The second wrist joint of a robot arm needs a body to hold its gear, motor and bearings, and to join it to the joint before. z = 0 is its output face, on the joint's axis.

- Output bearing, 76 mm outside: z = 5.5 to 13.5, under a clamp ring 86.8 mm across with eight M2.5 screws on an 81.5 mm circle.
- Gear ring, 70 mm: 38.3 to 45.8, with twelve M3 screws on a 62 mm circle.
- Ball bearing, 24 mm: 48.5 to 53.5.
- Stator, 60 mm: from 59. End cover, 76 mm: seats at 71.5, with three M3 screws on a 67 mm circle.
- A cap closes the far end on a plane that crosses the axis at 92 and rises 17° towards the side opening.
- The previous joint's flange, 79.95 mm across and 9 mm deep, enters from the side. Its axis is at z = 58, and this body's side face is 76 mm out. Eight radial M3 countersunk screws hold it, one of them 6° off its even place.
- Wires pass from the side opening to the cap end.
- 55 N m peak. Splashing water. 10 a year.

Two barrels meet at a right angle, with a wire passage curving behind the motor's seat. Milled from solid, most of the block would become chips. A sand casting in A356 gives the outside and the cored passage directly, and ten a year repay a simple pattern but not a die.

The barrel is 90 mm across, with 4 mm of wall at the cap's seam. The neck flows into it smoothly at the sides only. Underneath it comes to the barrel almost square, at z = 11. 55 N m bends the neck's ring, 89.4 mm outside and 74 mm inside, with only 1.5 MPa, but a sharp corner can tear as the casting cools. So a 3 mm fillet fills it, down to z = 8, and fades out towards the sides. The program draws it in four narrow flats; the pattern has it round.

Everything that locates is machined. From the output end come the bearing's 76.02 mm seat and the gear ring's 70.01 mm pilot, which needs the closest fit. From the cap end come the ball bearing's 24.02 mm seat, the stator's 60.06 mm bore with room for adhesive, and the end cover's seat. The side opening is bored to 80 mm inside an 87 mm sleeve. That leaves 3.5 mm for the countersunk heads, and a seat for a rubber band over them.

The part in CadQuery (millimetres):

```python
"""Long housing."""

import math
import cadquery as cq

PITCH = {2.5: 0.45, 3: 0.5}
CLEAR = {2.5: 2.9, 3: 3.4}
SINK = 2.24  # a countersunk head, in screw diameters
SUNK = 0.2  # such a head lies this far under a round face
CLOSE = 0.01  # play of the H7/h6 pilots that centre a strain wave set
RETAINED = 0.02  # play of a bearing's or an encoder ring's seat, which is pushed home by hand
BOND = 0.06  # play of a bonded seat
NIP = 0.05  # a clamp meets its bearing ring this far before its seat, and then lands; each seat is cut to the measured width of its own bearing
LEAD_IN = 0.5

SEAM_GAP = 1  # between a housing and the sleeve that its output turns
BAND_SUNK = 1.5
RING_SUNK = 0.5
NECK_UNDER = 0.3  # a port's radius is this much under its barrel's
NECK_FILLET = 3  # radius under the neck, where a sharp corner could tear as the casting cools
ODD_TURN = 6  # one screw of each seam stands off its even place, so that the seam closes one way only; it is the joint's zero mark
PRELOAD_H = 1
CLUTCH_T = 2

d = 90  # housing
wall = 4  # at the cap seam
axis = 58  # output face to the port's axis
port = 76  # the second wrist housing has a longer neck
top = 112  # output face to the top of the cap
seam = 92  # the slanted cap seam, on the axis
slant = 17
band = 9  # width of the seam band and of the sleeve under it
spigot = 80  # output flange, and the sleeve's bore
radial = (3, 8, 8)  # screws under the band: size, length, count
mouth = (87, 5.5)  # recess for the clamp ring: diameter, depth
ring_screws = (2.5, 8, 8, 81.5)  # size, length, count, circle
bearing = (60, 76, 8)  # crossed roller: bore, outside, width
hub_back = 17  # the flexspline's seat
gear = 20  # frame size of the strain wave set: pitch circle in tenths of an inch
spline = (70, 7.5)  # circular spline: outside, width
spline_screws = (3, 12, 12, 62)  # size, length, count, circle
cup = (32, 16, 4.3, 21.3)  # flexspline: boss, bore, boss thickness, boss to circular spline
cam_hub = 2.7  # the wave generator's hub stands this far past the spline
ball = (6802, 15, 24, 5)  # motor shaft bearings: number, bore, outside, width
web = 53.5  # back of the wall between gear and motor
motor = (60, 10, 19, 43, 33)  # stator outside, stack, length over windings, stator bore, rotor bore
star = (47, 36, 31, 1, 25, 22)  # brake star: outside, hub, its seat on the shaft, thickness, screw circle of its clutch plate, radius of the pin
bell = (76, 58, 67, 20)  # end bell: outside, inside, screw circle, screw length
posts = (3, 6)  # standoffs: count, length over the board

r = d / 2
seat = d - 2 * BAND_SUNK
pitch_d = gear * 2.54
bearing_z = mouth[1]
bearing_back = bearing_z + bearing[2]
ring_z = RING_SUNK + ring_screws[0]
spline_z = hub_back + cup[3]
web_z = spline_z + spline[1]
front_z = web_z + cam_hub
overhang = (motor[2] - motor[1]) / 2
stack_z = web + 1 + overhang
winding_top = web + 1 + motor[2]
star_z = winding_top + 2.5
bell_z = winding_top - 2
step_z = bell_z + 2
star_top = star_z + star[3]
rear_z = star_top + CLUTCH_T + 1
bell_top = rear_z + ball[3] + PRELOAD_H + 1


def turned(*points):
    """A round piece from the (diameter, z) corners of its half section."""
    section = cq.Workplane("XZ").polyline([(across / 2, z) for across, z in points]).close()
    return section.revolve(360, (0, 0, 0), (0, 1, 0))


def tapped(size, thread, circle, count, z, turn=0, way=1):
    """A circle of blind tapped holes that go up from z, or down if way is -1, for screws that enter by `thread`."""
    pitch = PITCH[size]
    deep = thread + 1.5 * pitch
    places = cq.Workplane("XY", origin=(0, 0, z)).polarArray(circle / 2, turn, 360, count)
    threads = places.circle(size / 2).extrude(way * deep)
    cores = places.circle(round(size - pitch + 0.001, 1) / 2).extrude(way * (deep + 2 * pitch))
    return threads.union(cores)


def neck():
    """The port's neck, which flows from its round end into the barrel, with a fillet underneath."""
    end, end_r, inside = port - band, r - NECK_UNDER, r - 1

    def saddle(side, angle, out, drop):
        """A point `out` from the barrel's face; underneath, it lies lower by `drop`, which fades out towards the sides."""
        c, n = math.cos(math.radians(angle)), math.sin(math.radians(angle))
        y = inside * math.sin(math.radians(side * 86 * c * (1 + (0.2 * n - 0.1) * n * n)))
        z = axis + (end_r + 2) * n
        return cq.Vector(math.sqrt((r + out) ** 2 - y * y), y, z + drop * min(n, 0))

    def hoop(side, x, radius):
        return cq.Edge.makeThreePointArc(
            cq.Vector(x, 0, axis - radius), cq.Vector(x, side * radius, axis), cq.Vector(x, 0, axis + radius)
        )

    angles = list(range(-90, 91, 10))
    turns = [math.radians(turn) for turn in (0, 22.5, 45, 67.5)]
    flare = [(NECK_FILLET * (1 - math.sin(turn)), NECK_FILLET * (1 - math.cos(turn))) for turn in turns] + [(-1, 8)]  # four flats; the last runs on into the barrel
    faces = [
        cq.Face.makeFromWires(cq.Wire.assembleEdges([hoop(side, x, radius) for side in (1, -1)]))
        for x, radius in ((end, end_r), (-5, r / 2))
    ]
    for side in (1, -1):
        roots = [
            cq.Edge.makeSpline([saddle(side, angle, *at) for angle in angles], parameters=[float(a) for a in angles])
            for at in flare
        ]
        curves = [hoop(side, end, end_r), *roots, hoop(side, -5, r / 2)]
        faces += [cq.Face.makeRuledSurface(a, b) for a, b in zip(curves, curves[1:])]
    return cq.Solid.makeSolid(cq.Shell.makeShell(faces)).fix()


# The outside of a T-shaped housing
part = (
    cq.Workplane("XY")
    .circle(r)
    .extrude(top)
    .rotate((0, 0, 0), (0, 0, 1), 180)
    .union(cq.Workplane(obj=neck()))
    .union(cq.Workplane("YZ", origin=(port - band, 0, axis)).circle(r - 2 * NECK_UNDER).extrude(band))
)

# The slanted cap seam
lean = math.radians(slant)
seam_plane = cq.Plane((0, 0, seam), (math.cos(lean), 0, math.sin(lean)), (-math.sin(lean), 0, math.cos(lean)))
part = part.cut(cq.Workplane(seam_plane).rect(3 * d, 3 * d).extrude(top))

# The cored room that joins the port to the cap end, round the sleeve that holds gear and motor
sleeve, collar = bell[0] + 6, bearing_back + 6
room = (
    cq.Workplane("YZ", origin=(0, 0, axis))
    .circle(spigot / 2 - 3)
    .extrude(port)
    .cut(turned((0, 0), (d - 2, 0), (d - 2, collar), (sleeve, collar + (d - sleeve) / 2), (sleeve, step_z), (0, step_z)))
    .union(
        cq.Workplane("XY", origin=(0, 0, step_z))
        .circle(r - wall)
        .extrude(top - step_z)
        .rotate((0, 0, 0), (0, 0, 1), 180)
    )
)
part = part.cut(room)

# Diameter, from, to: the bores cut from the output end, and those cut from the cap end
front = [
    (mouth[0], 0, bearing_z + NIP),
    (bearing[1] + RETAINED, bearing_z + NIP, bearing_back),
    (spline[0] + 1, bearing_back, spline_z),
    (spline[0] + CLOSE, spline_z, web_z),
    (round(pitch_d) + 3, web_z, web_z + 1.2),
    (ball[2] - 3, web_z + 1.2, front_z),
]
back = [
    (ball[2] + RETAINED, front_z, web),
    (motor[0] - 2, web, stack_z),
    (motor[0] + BOND, stack_z, bell_z),
    (bell[0], bell_z, step_z),
]
steps = [(bore, z) for bore, *span in front + back for z in span]
part = part.cut(turned((0, 0), *steps, (0, step_z)))
for bore, z, way in ((bearing[1], bearing_z + NIP, 1), (ball[2], web, -1)):  # lead-ins
    part = part.cut(turned((0, z), (bore + 2 * LEAD_IN, z), (bore, z + way * LEAD_IN), (0, z + way * LEAD_IN)))

# Where the output face of a joint would stand, were it fitted to this port
port_frame = cq.Location((port + SEAM_GAP, 0, axis), (0, 1, 0), 90)

# The end of a casting that takes an output flange or a collar: band seat, bore and screw holes
face, floor = -SEAM_GAP, -SEAM_GAP - band
waste = turned(
    (0, floor),
    (spigot, floor),
    (spigot, face - LEAD_IN),
    (spigot + 2 * LEAD_IN, face),
    (seat, face),
    (seat, floor),
    (d + 2, floor),
    (d + 2, 1),
    (0, 1),
)
part = part.cut(cq.Workplane(obj=waste.val().moved(port_frame)))

# Countersunk holes through a sleeve
size, _, count = radial
head, hole, sleeve_wall = SINK * size, CLEAR[size], (seat - spigot) / 2
sunk = turned(
    (0, SUNK),
    (head + 4 * SUNK, SUNK),
    (hole, -SUNK - (head - hole) / 2),
    (hole, -sleeve_wall - 1),
    (0, -sleeve_wall - 1),
)
for k in range(count):
    turn = cq.Location((0, 0, 0), (0, 0, 1), (k + 0.5) * 360 / count + ODD_TURN * (k == 0))
    outward = cq.Location((seat / 2, 0, -SEAM_GAP - band / 2), (0, 1, 0), 90)
    part = part.cut(cq.Workplane(obj=sunk.val().moved(port_frame * turn * outward)))

size, length, count, circle = ring_screws
part = part.cut(tapped(size, length - bearing_z + ring_z, circle, count, bearing_z, turn=180 / count))
size, length, count, circle = spline_screws
part = part.cut(tapped(size, length - spline[1], circle, count, web_z))
part = part.cut(tapped(3, bell[3] - bell_top + bell_z, bell[2], posts[0], bell_z, way=-1))

result = part
```
